This is the lower housing and air chamber of a small pneumatic gripper. Datum: centre of the mounting face, z up.

- Adapter plate below: four M4 screws at (±12, ±16.5), a 16 mm spigot 1.5 mm high, a 3 mm pin at (16, 10). It may also supply air through two O-rings 3 x 1; otherwise two M3 x 2.5 set screws, sealed in, plug the air holes in the base.
- Head above, joint face at z = 20: a 31.94 mm spigot enters 3.5 mm with an O-ring. Four M4 screws at (±12, ±16.5) reach 7 mm in. A 2 mm dowel sits at (16, 10).
- Piston: 31.8 mm, lands at z = 3.5 on an 18 mm pad. Its rubber seal sweeps z = 6.4 to 13.5.
- Two M5 hose ports on the -x side, 4.5 mm of full thread, one to each side of the piston.
- 8 bar; the piston lands with 730 N.
- At most 45 x 45 mm and 60 g. 1,000 a year.

Steel would weigh about 130 g, so the part is milled from 7075-T6 aluminium bar. Hard anodising and polishing give the rubber seal a hard, smooth bore.

The body is 40 mm square around a 32 mm bore, so its wall is 4 mm at the thinnest. That is too little for an M5 port. The ports sit 10.5 mm off the middle, where 7.9 mm of metal lies behind the face. At heights of 4.5 and 15.5 mm they open outside the seal's band, and a 2 mm drilling widens each opening.

Two M3 ports in the base take air from the plate: one passes through the floor, the other meets a 2 mm riser to the high port.

Each M4 position is one through hole, tapped from both ends. The floor is 3.5 mm thick, and 1.5 mm over the centring bore: 0.75 × 0.8 × 8² / 1.5² = 17 MPa at 8 bar. A 30° lead-in at the top lets the seals enter uncut. Further down, the piston's seal crosses the high port's opening, whose edges would nick it if they stayed as sharp as the drill leaves them. So before anodising, an abrasive brush, let in from the top only as far as this port, rounds them by 0.2 mm. The opening then still lies 0.1 mm outside the seal's band. The program leaves this rounding to the brush.

The part in build123d (millimetres):

```python
"""Cylinder."""

from math import radians, tan
from build123d import *

BODY = 40  # square
CORNER = 2
EDGE = 0.3  # edge break, and the lead-in of holes
CYLINDER_H = 20
SCREW_X, SCREW_Y = 12, 16.5  # the rear pair mirrors the front
SCREW_D = 4
SCREW_THREAD = 8.5
DOWEL_AT = (16, 10)  # clocks the head; the base's locating bore lies under it
DOWEL_D = 2
DOWEL_DEPTH = 3.5
MOUNT_THREAD = 8  # 4 x M4, in line with the housing screws
CENTRING_D, CENTRING_DEPTH = 16, 2  # H7
LOCATING_D, LOCATING_DEPTH = 3, 3.5  # H7, for an ISO 8734 dowel
PORT_D = 5  # ISO 16030 M5, for hose fittings with the full stud of 4
PORT_FULL, PORT_TAP_LEAD, PORT_RUNOUT = 4.5, 1.2, 1.2  # full thread, a form E tap's lead, and the flat-bottomed hole beyond it
PORT_Y = 10.5
OPEN_PORT_Z, CLOSE_PORT_Z = 4.5, 15.5  # each hole's end opens into the bore, at least 0.25 outside the band that the piston seal sweeps, or 0.1 once the high one's edges are rounded
AIRWAY_D, AIRWAY_DEPTH, AIRWAY_INSET = 2, 8.5, 1  # widens that opening
BASE_OPEN_AT, BASE_CLOSE_AT = (-13, 0), (-14.5, -11.5)  # M3 direct supply
RISER_DEPTH = 15  # from the base into the closing port
PLUG_D = 3
PLUG_THREAD = 4.5
PLUG_DRILLED = 5.5
RECESS_D, RECESS_DEPTH = 5, 0.65  # for an O-ring 3 x 1
BORE, FLOOR = 32, 3.5  # polished to Ra 0.4 after coating
BORE_LEAD, LEAD_ANGLE = 0.9, 30  # leads the seals in
TAP_DRILL = {2.5: 2.05, 3: 2.5, 4: 3.3, 5: 4.2}
POINT = tan(radians(31))  # height of a 118 degree drill point over its radius
REAM_STOCK, REAM_RUNOUT = 0.1, 0.7
HALF = BODY / 2
SCREWS = [(sx * SCREW_X, sy * SCREW_Y) for sx, sy in ((1, 1), (-1, 1), (-1, -1), (1, -1))]
PORTS = [(PORT_Y, OPEN_PORT_Z), (-PORT_Y, CLOSE_PORT_Z)]
PORT_THREAD = PORT_FULL + PORT_TAP_LEAD
PORT_DRILLED = PORT_THREAD + PORT_RUNOUT
AIRWAYS = [(PORT_Y - AIRWAY_INSET, OPEN_PORT_Z), (AIRWAY_INSET - PORT_Y, CLOSE_PORT_Z)]


def turned(points):
    """A solid of revolution about z through (radius, z) points."""
    with BuildPart(mode=Mode.PRIVATE) as solid:
        with BuildSketch(Plane.XZ):
            Polygon(*points, align=None)
        revolve(axis=Axis.Z)
    return solid.part


def drilled(d, depth, lead=0, point=True):
    """A hole down from z = 0, with its lead-in and the drill's point."""
    r = d / 2
    mouth = [(r + lead, 0), (r, -lead)] if lead else [(r, 0)]
    return turned([(0, 0), *mouth, (r, -depth), (0, -depth - r * POINT * point)])


def tapped(d, thread, depth, lead=EDGE):
    """A thread at its major diameter, and the tap drill's hole."""
    return drilled(d, thread, lead, point=False) + drilled(TAP_DRILL[d], depth)


def reamed(d, depth):
    """A blind reamed hole, and the pilot drill's run-out."""
    return drilled(d, depth, EDGE, point=False) + drilled(d - REAM_STOCK, depth + REAM_RUNOUT)


def footprint():
    with BuildSketch(mode=Mode.PRIVATE) as plan:
        Rectangle(BODY, BODY)
        chamfer(plan.vertices(), CORNER)
    return plan.sketch


def under(x, y, z=0):
    return Location((x, y, z), (180, 0, 0))


def at_port(y, z):
    return Location((-HALF, y, z), (0, -90, 0))


lead_r = BORE / 2 + BORE_LEAD * tan(radians(LEAD_ANGLE))
plan = footprint()
chamber = turned([(0, FLOOR), (BORE / 2, FLOOR), (BORE / 2, CYLINDER_H - BORE_LEAD), (lead_r, CYLINDER_H), (0, CYLINDER_H)])
screw_hole = tapped(SCREW_D, SCREW_THREAD, CYLINDER_H)
mount_hole = drilled(SCREW_D, MOUNT_THREAD, EDGE, point=False)
dowel_hole = reamed(DOWEL_D, DOWEL_DEPTH)
centring = drilled(CENTRING_D, CENTRING_DEPTH, EDGE, point=False)
locating = reamed(LOCATING_D, LOCATING_DEPTH)
hose_port = drilled(PORT_D, PORT_THREAD, EDGE, point=False) + drilled(TAP_DRILL[PORT_D], PORT_DRILLED, point=False)
airway = drilled(AIRWAY_D, AIRWAY_DEPTH, point=False)
base_port = tapped(PLUG_D, PLUG_THREAD, PLUG_DRILLED, 0) + drilled(RECESS_D, RECESS_DEPTH, point=False)
riser = drilled(AIRWAY_D, RISER_DEPTH)
with BuildPart() as cylinder:
    extrude(plan, amount=CYLINDER_H)
    levels = cylinder.edges().group_by(Axis.Z)
    chamfer(levels[0] + levels[-1], EDGE)
    add(chamber, mode=Mode.SUBTRACT)
    with Locations([(x, y, CYLINDER_H) for x, y in SCREWS]):
        add(screw_hole, mode=Mode.SUBTRACT)
    with Locations((*DOWEL_AT, CYLINDER_H)):
        add(dowel_hole, mode=Mode.SUBTRACT)
    # Mounting face
    with Locations([under(x, y) for x, y in SCREWS]):
        add(mount_hole, mode=Mode.SUBTRACT)
    with Locations(under(0, 0)):
        add(centring, mode=Mode.SUBTRACT)
    with Locations(under(*DOWEL_AT)):
        add(locating, mode=Mode.SUBTRACT)
    # Air: the low port opens the jaws and the high one closes them; each has a twin in the base
    # Before anodising, a brush rounds the high port's edges in the bore by 0.2, so that the piston seal passes them uncut
    with Locations([at_port(y, z) for y, z in PORTS]):
        add(hose_port, mode=Mode.SUBTRACT)
    with Locations([at_port(y, z) for y, z in AIRWAYS]):
        add(airway, mode=Mode.SUBTRACT)
    with Locations(under(*BASE_OPEN_AT), under(*BASE_CLOSE_AT)):
        add(base_port, mode=Mode.SUBTRACT)
    with Locations(under(*BASE_CLOSE_AT)):
        add(riser, mode=Mode.SUBTRACT)

result = cylinder.part
```
